At the end of each arm a toy robot has a rigid, C-shaped black claw, open to the front; it lifts nothing, but children pull at it with up to 90 N. The hollow arm is closed round it from both sides. Taking the claw's centre as datum, the arm's end face is 11 mm behind it and 1.2 mm thick, with an opening 6.6 mm high and 4.8 mm wide. Beside the opening, moulding marks on that face need 0.4 mm of air. Inside the arm, the first obstacle is 16 mm behind the datum. The claw mustn't turn or rattle, and 400,000 are needed each year.

Since the arm closes round it, the claw can hold by shape alone, without a screw.

- A rectangular stem, 6.4 x 4.6 mm, fills the opening but for 0.1 mm a side. With that air alone it could still turn by about 2°, so the ribs described below take it up. Pulled straight with 90 N it sees 90 / 29 = 3 MPa. Pulled sideways it bends: 90 x 11 / (6.4 x 4.6² / 6) = 44 MPa with the pull at the C's centre, and 80 MPa at the fingertips, 20 mm from the arm. ABS yields at about 40 MPa, so in ABS this stem is too weak; PA6-GF30 bears about 100 MPa even when moist.
- Behind the wall a flange of 10 x 7 mm holds it. In front, a collar 0.8 mm wider than the stem all round stops 0.2 mm short of the arm. The flange has 0.2 mm of air too, so with these alone the claw would be loose by 0.4 mm lengthwise and rattle. Each of the stem's two 6.4 mm faces therefore has two pointed ribs, 0.2 mm high, where it passes the wall. They stand 0.1 mm higher than the air there, so as the arm closes, their points bite 0.1 mm into its softer ABS. At 40 MPa each rib presses with 1.2 x 0.2 x 40 = 10 N; with a friction of 0.2 the four hold the claw, which weighs 3 g, with 8 N lengthwise, so as assembled it neither turns nor rattles. A hard pull can undo this: even sunk in by their full 0.2 mm, the two ribs on one face bear only 2 x 1.2 x 0.4 x 40 = 38 N, so 90 N sideways presses the stem against the opening, and the deeper grooves may leave the claw a little loose.
- The rest of the wrist stays at least 0.5 mm off the arm's face, clear of the moulding marks.
- The C is 24.6 mm across and 9 mm wide. Its fingers are cored from both faces to walls of 1 to 1.2 mm and a middle web of 3.6 mm; the wrist is cored between ribs. Solid, they would sink more. The web and the fingers' roots, which stay solid and about 5 mm thick, still cool slowly and may show sinks.

I mould it in PA6-GF30 instead of ABS, parted in its middle plane, so both faces draw freely. The gate is on the flange, where the arm hides it.

CAD program (CadQuery, mm):

```python
"""Claw, moulded in PA6-GF30: in ABS its stem would yield under a sideways pull."""

import math
import cadquery as cq

WALL = 1.2
GAP = 0.2                   # running clearance of mouldings
DRAFT = 0.7
CUFF_X = -56
CLAW_X, CLAW_R, CLAW_BORE, CLAW_HALF = -67, 12.3, 7.7, 4.5
CLAW_MOUTH = [(0, 0), (-5.5, 4.6), (-9.3, 7.6), (-16, 8.5), (-16, -8.5), (-9.3, -7.6), (-5.5, -4.6)]
CLAW_NECK, CLAW_FLANGE = (6.4, 4.6), (10, 7)
CLAW_COLLAR, GATE_ROOM = 0.8, 0.6       # how far the collar stands out round the stem; and about how far the wrist beside it stays off the arm's end face, for the moulding marks there
CLAW_GRIP = 0.2             # height of the pointed ribs on the stem: 0.1 more than its air in the arm's opening


def inset(points, by):
    """The outline moved inward; a point's third figure is its corner radius."""
    spots, moved = [cq.Vector(*p[:2]) for p in points], []
    sense = math.copysign(1, sum(spots[k - 1].cross(p).z for k, p in enumerate(spots)))
    for k, p in enumerate(spots):
        a, b = (p - spots[k - 1]).normalized(), (spots[(k + 1) % len(spots)] - p).normalized()
        q = p + cq.Vector(0, 0, sense).cross(a + b) * (by / (1 + a.dot(b)))
        radius = points[k][2] if len(points[k]) > 2 else 0
        moved.append((q.x, q.y, radius and max(radius - by * math.copysign(1, sense * a.cross(b).z), 0.15)))
    return moved


def outline(points, z=0):
    """Lines through the points, with an arc where a point has a radius."""
    spots, corners = [cq.Vector(p[0], p[1], z) for p in points], []
    for k, p in enumerate(spots):
        radius = points[k][2] if len(points[k]) > 2 else 0
        if not radius:
            corners.append([p])
            continue
        a, b = (spots[k - 1] - p).normalized(), (spots[(k + 1) % len(spots)] - p).normalized()
        half = a.getAngle(b) / 2
        reach = radius / math.tan(half)
        corners.append([p + a * reach, p + (a + b).normalized() * (radius / math.sin(half) - radius), p + b * reach])
    edges = []
    for k, corner in enumerate(corners):
        edges.append(cq.Edge.makeLine(corners[k - 1][-1], corner[0]))
        if len(corner) > 1:
            edges.append(cq.Edge.makeThreePointArc(*corner))
    return cq.Wire.assembleEdges(edges)


def prism(points, start, end, draft):
    """The outline extruded from start to end along Z, narrowing by the draft."""
    by = abs(end - start) * math.tan(math.radians(draft))
    return cq.Solid.makeLoft([outline(points, start), outline(inset(points, by), end)], True)


def block(x, length, width, height, draft=DRAFT):
    """A drafted block standing on the parting plane, centred at x."""
    return cq.Workplane("XY").center(x, 0).rect(length, width).extrude(height, taper=draft)


wrist, back, ribs = CUFF_X - CLAW_X - GAP, CUFF_X - CLAW_X - GATE_ROOM, (4.2, 0.6, 1.2)

half = (
    cq.Workplane("XZ")
    .polyline([(CLAW_BORE, 0), (CLAW_R, 0), (CLAW_R - 0.15, CLAW_HALF), (CLAW_BORE + 0.15, CLAW_HALF)])
    .close()
    .revolve(360, (0, 0), (0, 1))
    .faces(">Z").edges().fillet(0.4)
    .cut(prism(CLAW_MOUTH, 0, 6, draft=-1.5))
    .cut(prism([(back, -10), (back + 6, -10), (back + 6, 10), (back, 10)], 0, 6, draft=-1.5))
)

core = (
    cq.Workplane("XZ")
    .polyline([(CLAW_BORE + 1.25, 1.8), (CLAW_R - 1.25, 1.8), (CLAW_R - 1.1, 5), (CLAW_BORE + 1.1, 5)])
    .close()
    .revolve(64, (0, 0), (0, 1))
)
for start in (60, -124):        # each finger is cored from both faces
    half = half.cut(core.rotate((0, 0, 0), (0, 0, 1), start))
for side in (1, -1):
    half = half.union(block(10.1, 3.8, 1.8, CLAW_HALF + 0.9, draft=2).rotate((0, 0, 0), (0, 0, 1), side * 48))

half = (
    half
    .union(block(wrist + 1, 3, CLAW_NECK[0], CLAW_NECK[1] / 2))        # stem
    .union(block(wrist - 0.5, 1, CLAW_NECK[0] + 2 * CLAW_COLLAR, CLAW_NECK[1] / 2 + CLAW_COLLAR))
    .union(block(wrist + 2 * GAP + WALL + 0.8, 1.6, CLAW_FLANGE[0], CLAW_FLANGE[1] / 2))
)

root = CLAW_NECK[1] / 2 - 0.1
for y in (-2, 2):               # pointed ribs from collar to flange; they bite into the closing arm and keep the claw from rattling
    half = half.union(
        cq.Workplane("YZ", origin=(wrist - 0.1, 0, 0))
        .polyline([(y - CLAW_GRIP - 0.1, root), (y + CLAW_GRIP + 0.1, root), (y, root + 0.1 + CLAW_GRIP)])
        .close()
        .extrude(2 * GAP + WALL + 0.2)
    )

wrist_body = (
    cq.Workplane("XY")
    .add(outline([(2.2, 0), (2.8, 5.4, 0.6), (7, 7.6, 4), (back - 0.1, 7.9), (back + 0.2, 0)]))
    .toPending()
    .revolve(360, (0, 0), (1, 0))
    .rotate((0, 0, 0), (1, 0, 0), 17)
)
claw = half.union(half.mirror("XY")).union(wrist_body)

for side in (1, -1):            # the wrist is cored between ribs
    pocket = [(ribs[0], side * ribs[1]), (back - ribs[2], side * ribs[1]), (back - ribs[2], side * 4.8, 1), (ribs[0], side * 3.3, 1)]
    claw = claw.cut(prism(pocket, 1.2, 9, draft=-DRAFT)).cut(prism(pocket, -1.2, -9, draft=-DRAFT))

result = claw
```
